A steel post 14 mm in diameter and 30 mm long is the end stop of a robot's elbow, and this sleeve cushions it. The post's centre runs on a circle of 105 mm radius round the joint. There it meets a lug with radial flanks 25.3° apart, from one side at each end of the travel. The joint needs 315° of free travel, and contact should come half a degree beyond either end. A washer 25 mm across closes the post's free end. The push can reach 18 kN while the post bends. Dust and some grease are about. Yearly need: 3,000, and spares.

The outside diameter follows from the angles. Free travel with its overrun takes 316° and the lug 25.3°, which leaves 18.7° for the sleeve. Half of that at 105 mm is 105 × sin 9.35° = 17 mm, so the sleeve is 34 mm across.

That leaves a wall of 10 mm to soften the blow. The material is a TPE, a polyurethane of 95 Shore A: hard enough to hold the stop's position, and elastic enough to recover from a light touch.

The bore is 13.5 mm, so the sleeve is stretched half a millimetre over the post and grips it without glue. It is as long as the post, 30 mm. The washer, wider than the bore, then keeps it from creeping off while it bears on the steel. A plain ring needs no mould: it is cut to length from tube.

The part in CadQuery (millimetres):

```python
"""J3 stop sleeve."""

import cadquery as cq

NECK = 14
SLEEVE = 34
STOP_LENGTH = 30
STOP_GRIP = 0.5

bore = NECK - STOP_GRIP

result = (
    cq.Workplane("XY")
    .circle(SLEEVE / 2)
    .circle(bore / 2)
    .extrude(STOP_LENGTH)
)
```
